Design the plate between a robot joint's gear and the next link. z = 0 is the link's face, positive into the joint.

- **Link:** a flat-floored recess, 67 mm across. Eight M3 screws on a 58 mm circle, 15° either side of 0°, 90°, 180° and 270°, pass through to the gear and clamp with 2 kN each. A 3 mm pin sits on that circle at 45°. Torque: 66 N m.
- **Gear ring:** face at z = 3.5, 67 mm across, with a 47 mm bore 4.8 mm deep. A groove in this face, 48 to 50.8 mm across, holds a 1 mm O-ring that seals against the plate. M3 threads start at z = 9.5, with four more at 0°, 90°, 180° and 270° to hold the plate alone.
- **Shaft bearing:** 32 mm outside, z = 4 to 8, with contact seals of its own. It must slide, on a spring washer, and grease must not pass it.
- **Cable tube:** flange 44.8 mm across and 1.9 mm thick, seated at z = 2, with a 32 mm spigot 1 mm high and four M2 screws on a 38 mm circle from 45°.

Nothing may stand out of the link's face. 1,500 a year.

Torque passes by friction from face to face: 8 × 2 kN × 0.15 × 29 mm = 70 N m, just above the 66 asked. The rim is therefore a plain 3.5 mm disc, clamped flat, with the pin beside the screws.

It is turned from 7075-T6. The 67 mm rim, the 46.98 mm boss that centres it in the gear and the 32.02 mm bearing seat come from one chucking. The 0.02 mm of play lets the bearing slide. A groove in the seat takes a 1 mm O-ring, which stops grease creeping round the bearing.

Four notches, 1.9 mm deep, run out through the rim and take M3 button heads 1.65 mm high, so they stay below the face. A 45 mm recess, 2 mm deep, sinks the tube's flange. Its M2 threads are blind: the drill stops 1 mm short of the boss's end, so no grease leaks along the screws.

CAD program (build123d, mm):

```python
"""Output plate."""

import math
from build123d import *

OUTPUT_D = 67
PLATE_T = 3.5
SEAM = 0.2  # edge break at each seam
LEAD = 0.3  # lead-in of seats and spigots
PILOT = 0.02
SLIDE = 0.02
PITCH = {2: 0.4, 2.5: 0.45, 3: 0.5}
CLEARANCE = {2: 2.4, 2.5: 2.9, 3: 3.4}
FRONT_BEARING = (25, 32, 4)  # 6705: bore, outside, width
WASHER_H = 1
CORD_GROOVE_T = 0.8
SEAT_GROOVE_W = 1.3
LINK_PIN_D = 3
OUTPUT_PCD = 58
NOTCHES, NOTCH_W, NOTCH_T = 4, 6.6, 1.9
NOTCH_ANGLES = [k * 360 / NOTCHES for k in range(NOTCHES)]
LINK_ANGLES = [a + s for a in NOTCH_ANGLES for s in (-15, 15)]  # the next link's M3 screws
SPLINE_ANGLES = [a + s for a in NOTCH_ANGLES for s in (30, 45, 60)]
PLATE_BOSS_D, PLATE_BOSS_H = 47, 8
TUBE_FLANGE_D, TUBE_FLANGE_T, TUBE_SPIGOT_L = 45, 2, 1
TUBE_PCD, TUBE_SCREWS, TUBE_THREAD_L = 38, 4, 3.8  # blind threads keep the grease in
Z_SHAFT = TUBE_FLANGE_T + TUBE_SPIGOT_L + WASHER_H
Z_SEAT_ORING = Z_SHAFT + FRONT_BEARING[2] / 2


def polar(r, angle):
    return r * math.cos(math.radians(angle)), r * math.sin(math.radians(angle))


def circle_of(pcd, angles):
    return [polar(pcd / 2, a) for a in angles]


def spread(count, start=0):
    return [start + k * 360 / count for k in range(count)]


def corners(section):
    """A section's (diameter, z[, chamfer]) corners as (radius, z) points, with the chamfers cut."""
    plain = [Vector(p[0] / 2, p[1]) for p in section]
    points = []
    for k, (corner, here) in enumerate(zip(section, plain)):
        sides = (plain[k - 1], plain[(k + 1) % len(plain)])
        points += [here + (side - here).normalized() * corner[2] for side in sides] if len(corner) > 2 else [here]
    return [(p.X, p.Y) for p in points]


def half_section(section):
    with BuildSketch(Plane.XZ) as sketch:
        with BuildLine():
            Polyline(*corners(section), close=True)
        make_face()
    return sketch.sketch


def ring(bore, d, z0, z1, edge=0):
    """The section of a plain ring."""
    return [(*p, edge) if edge else p for p in ((bore, z0), (d, z0), (d, z1), (bore, z1))]


def under(z):
    """A face that looks down; x and y keep their sense through at()."""
    return Plane((0, 0, z), x_dir=(1, 0, 0), z_dir=(0, 0, -1))


def at(face, points):
    """Places on a face, each looking out of it."""
    return Locations(*[Plane((x, y, face.origin.Z), x_dir=(1, 0, 0), z_dir=face.z_dir).location for x, y in points])


def drill(d, depth):
    Cylinder(d / 2, depth, align=(Align.CENTER, Align.CENTER, Align.MAX), mode=Mode.SUBTRACT)


def core_depth(m, thread_l):
    return thread_l + 3 * PITCH[m]


def tap(m, thread_l):
    drill(m - PITCH[m], core_depth(m, thread_l))
    drill(m, thread_l)


def countersink(d):
    Cone(0, d / 2, d / 2, align=(Align.CENTER, Align.CENTER, Align.MAX), mode=Mode.SUBTRACT)


OUTPUT_PIN = polar(OUTPUT_PCD / 2, 180 / NOTCHES)
NOTCH_HOLES, LINK_HOLES, SPLINE_HOLES = (circle_of(OUTPUT_PCD, a) for a in (NOTCH_ANGLES, LINK_ANGLES, SPLINE_ANGLES))
TUBE_HOLES = circle_of(TUBE_PCD, spread(TUBE_SCREWS, 45))
PLATE_SECTION = [
    (TUBE_FLANGE_D, 0, LEAD), (OUTPUT_D, 0, 0.4), (OUTPUT_D, PLATE_T, SEAM), (PLATE_BOSS_D - PILOT, PLATE_T), (PLATE_BOSS_D - PILOT, PLATE_BOSS_H, 0.5),
    (FRONT_BEARING[1] + SLIDE, PLATE_BOSS_H, LEAD), (FRONT_BEARING[1] + SLIDE, TUBE_FLANGE_T, LEAD), (TUBE_FLANGE_D, TUBE_FLANGE_T)]
SEAT_GROOVE_D, SEAT_GROOVE = FRONT_BEARING[1] + 2 * CORD_GROOVE_T, Z_SEAT_ORING - SEAT_GROOVE_W / 2


def edge_pockets(pcd, width, angles):
    """Screw pockets that run out through the rim."""
    with BuildSketch() as pockets:
        for a in angles:
            SlotCenterPoint(polar(pcd / 2 + width / 2, a), polar(pcd / 2, a), width)
    return pockets.sketch


with BuildPart() as plate:
    revolve(half_section(PLATE_SECTION), Axis.Z)
    revolve(half_section(ring(FRONT_BEARING[0], SEAT_GROOVE_D, SEAT_GROOVE, SEAT_GROOVE + SEAT_GROOVE_W)), Axis.Z, mode=Mode.SUBTRACT)
    extrude(edge_pockets(OUTPUT_PCD, NOTCH_W, NOTCH_ANGLES), NOTCH_T, dir=(0, 0, 1), mode=Mode.SUBTRACT)
    with at(under(0), NOTCH_HOLES + LINK_HOLES):
        drill(CLEARANCE[3], PLATE_T)
    with at(under(0), [OUTPUT_PIN]):
        drill(LINK_PIN_D, PLATE_T)
        countersink(LINK_PIN_D + 2 * SEAM)
    with at(under(TUBE_FLANGE_T), TUBE_HOLES):
        tap(2, TUBE_THREAD_L)

result = plate.part
```
